- Holds an optical sensor and a circuit board round the rear end of a motor shaft. Datum: the housing face it sits on and the shaft's axis; z to the rear, y up.
- Housing: the face is 27.5 mm across, with 5.6 mm bosses round it for the threads and the hole, and the room beside it is 8 mm deep; 14 mm register bore; M2.5 threads on radius 16 at 30, 150 and 270°; a 2.5 mm hole, 3 mm deep, on the same radius at 210°.
- A 7.8 mm shaft turns through the middle. Code disc 25.4 mm across at z = 8.9.
- Sensor: underside at z = 4.5, screw holes at (±10.4, -15). It slides in toward +y on two grooves 2.45 mm wide, which must stop it at (±6.4, -12.2).
- Board: underside at z = 18, holes at (±17.5, 0).
- Loose leads hang above the disc on the +y side and must not touch it.
- A plug fills the space beyond y = 17.4 up to z = 6.1.
- Air at up to about 85 °C; 12,000 a year.

The sensor has to sit true to the shaft, so the base centres on the register and not on its screws. Its spigot is 13.8 mm with three crush ribs out to 14.02 mm, which take up the play. A 2.4 mm peg sets the angle.

I mould it in PBT-GF30, in two halves that part at the underside. The plate is 42 mm across and 2 mm thick, cut off at y = 16.5 to clear the plug. The three screw holes are 4.36 mm, to take pressed-in 4.4 mm brass sleeves; the screws clamp brass, and no plastic creeps under them.

Two 2.4 mm pegs run in the sensor's grooves and stop it on the disc's track. Two pillars 18 mm high carry the board, cored from both ends to keep their walls even. A curved wall, 14 mm from the axis and 84° long, stands 1.3 mm clear of the disc's edge; the leads lie outside it, 2.8 mm from the disc.

The model, in CadQuery:

```python
"""Encoder base."""

import math
import cadquery as cq

CORE_DRAFT = 2  # degrees, on the plate's edge, the bosses and the bore
LEAD_IN = 0.3  # chamfer on pilot holes, spigot, ribs and pegs
MOULD_DRAFT = 0.6
REGISTER_D = 14
BASE_SCREW_R = 16
BASE_SCREW_ANGLES = (30, 150, 270)
BASE_PEG_ANGLE = 210
BASE_PEG_HOLE = 2.5
BASE_D, BASE_TOP, BASE_T, BASE_BORE = 42, 16.5, 2, 10.4
SLEEVE_D = 4.4
SLEEVE_GRIP = 0.04
BASE_SPIGOT_D, BASE_SPIGOT_L = REGISTER_D - 0.2, 1.5
CRUSH_RIBS, CRUSH_RIB_D, CRUSH_GRIP = 3, 1.2, 0.02  # take up the spigot's play in the register
BASE_PEG_D, BASE_PEG_L = BASE_PEG_HOLE - 0.1, 2.2
GUARD_IN, GUARD_T, GUARD_ANGLE = 14, 1.6, 84  # keeps the leads off the code disc
PILLAR_X, PILLAR_D, PILLAR_H, PILLAR_GRIP, PILLAR_CORE_D = 17.5, 5, 18, 8.5, 2.8
SENSOR_SEAT_H, SENSOR_BOSS_L, PILOT_HOLE_D = 4.5, 2, 1.9
SENSOR_PEG_X, SENSOR_PEG_Y, SENSOR_PEG_D, SENSOR_PEG_H = 6.4, -12.2, 2.4, 1.5  # set the sensor on the disc's track
SENSOR_HOLE_X = 10.4
SENSOR_HOLE_Y = -15


def polar(radius, angle):
    return radius * math.cos(math.radians(angle)), radius * math.sin(math.radians(angle))


def slope(height, angle):
    return height * math.tan(math.radians(angle))


def revolved(points):
    """A ring or shaft from its half section, as corners (diameter, z)."""
    return cq.Workplane("XZ").polyline([(d / 2, z) for d, z in points]).close().revolve(360, (0, 0, 0), (0, 1, 0))


def cone(d, start, end, angle):
    """A round of diameter d at z = start that narrows toward z = end."""
    return revolved([(0, start), (d, start), (d - 2 * slope(abs(end - start), angle), end), (0, end)])


def arc_sketch(inner, outer, angle, corner_r):
    """A piece of a ring, centred on +y."""
    wedge = [(0, 0), polar(2 * outer, 90 - angle / 2), polar(2 * outer, 90 + angle / 2), (0, 0)]
    return (
        cq.Sketch()
        .circle(outer)
        .circle(inner, mode="s")
        .polygon(wedge, mode="i")
        .vertices()
        .fillet(corner_r)
    )


PILLARS = [(PILLAR_X, 0), (-PILLAR_X, 0)]
SENSOR_HOLES = [(SENSOR_HOLE_X, SENSOR_HOLE_Y), (-SENSOR_HOLE_X, SENSOR_HOLE_Y)]
SENSOR_PEGS = [(SENSOR_PEG_X, SENSOR_PEG_Y), (-SENSOR_PEG_X, SENSOR_PEG_Y)]
BASE_SCREWS = [polar(BASE_SCREW_R, a) for a in BASE_SCREW_ANGLES]
RIBS = [polar((REGISTER_D + CRUSH_GRIP - CRUSH_RIB_D) / 2, 90 + i * 360 / CRUSH_RIBS) for i in range(CRUSH_RIBS)]


def pillar_core():
    return cone(PILLAR_CORE_D, 0, PILLAR_H - PILLAR_GRIP, 1)


def pilot_hole(top, depth):
    """For a tapping screw, down from z = top."""
    return revolved([(0, top), (PILOT_HOLE_D + 2 * LEAD_IN, top), (PILOT_HOLE_D, top - LEAD_IN), (PILOT_HOLE_D - 2 * slope(depth, MOULD_DRAFT), top - depth), (0, top - depth)])


def sensor_pilot():
    return pilot_hole(SENSOR_SEAT_H, SENSOR_SEAT_H + SENSOR_BOSS_L)


def peg(d, start, end):
    """A round from z = start, with a lead-in at z = end."""
    return revolved([(0, start), (d, start), (d, end - math.copysign(LEAD_IN, end - start)), (d - 2 * LEAD_IN, end), (0, end)])


def placed(body, points):
    """A copy of the body at each point (x, y)."""
    return cq.Workplane("XY").pushPoints(points).eachpoint(lambda loc: body.val().moved(loc))


flat_x = math.sqrt((BASE_D / 2) ** 2 - BASE_TOP**2)
plate = (
    cq.Sketch()
    .arc((-flat_x, BASE_TOP), (0, -BASE_D / 2), (flat_x, BASE_TOP))
    .close()
    .assemble()
    .vertices()
    .fillet(3)
)
guard = (
    cq.Workplane("XY", origin=(0, 0, BASE_T))
    .placeSketch(arc_sketch(GUARD_IN, GUARD_IN + GUARD_T, GUARD_ANGLE, 0.6))
    .extrude(PILLAR_H - BASE_T, taper=MOULD_DRAFT)
)
sleeves = cq.Workplane("XY").pushPoints(BASE_SCREWS).circle((SLEEVE_D - SLEEVE_GRIP) / 2).extrude(BASE_T)

base = (
    cq.Workplane("XY")
    .placeSketch(plate)
    .extrude(BASE_T, taper=CORE_DRAFT)
    .union(peg(BASE_SPIGOT_D, 0, -BASE_SPIGOT_L))
    .union(placed(peg(CRUSH_RIB_D, 0, 0.1 - BASE_SPIGOT_L), RIBS))
    .union(placed(peg(BASE_PEG_D, 0, -BASE_PEG_L), [polar(BASE_SCREW_R, BASE_PEG_ANGLE)]))
    .union(guard)
    .union(placed(cone(PILLAR_D + 2 * slope(PILLAR_H - BASE_T, MOULD_DRAFT), BASE_T, PILLAR_H, MOULD_DRAFT), PILLARS))
    .cut(placed(pillar_core(), PILLARS))
    .cut(placed(pilot_hole(PILLAR_H, PILLAR_GRIP), PILLARS))
    .union(placed(cone(PILLAR_D, BASE_T, SENSOR_SEAT_H, CORE_DRAFT), SENSOR_HOLES))
    .union(placed(cone(PILLAR_D, 0, -SENSOR_BOSS_L, CORE_DRAFT), SENSOR_HOLES))
    .cut(placed(sensor_pilot(), SENSOR_HOLES))
    .union(placed(cone(SENSOR_PEG_D + 2 * slope(SENSOR_SEAT_H - BASE_T, CORE_DRAFT), BASE_T, SENSOR_SEAT_H, CORE_DRAFT), SENSOR_PEGS))
    .union(placed(peg(SENSOR_PEG_D, SENSOR_SEAT_H, SENSOR_SEAT_H + SENSOR_PEG_H), SENSOR_PEGS))
    .cut(sleeves)
    .cut(cone(BASE_BORE, BASE_T, -BASE_SPIGOT_L, CORE_DRAFT))
)

result = base
```
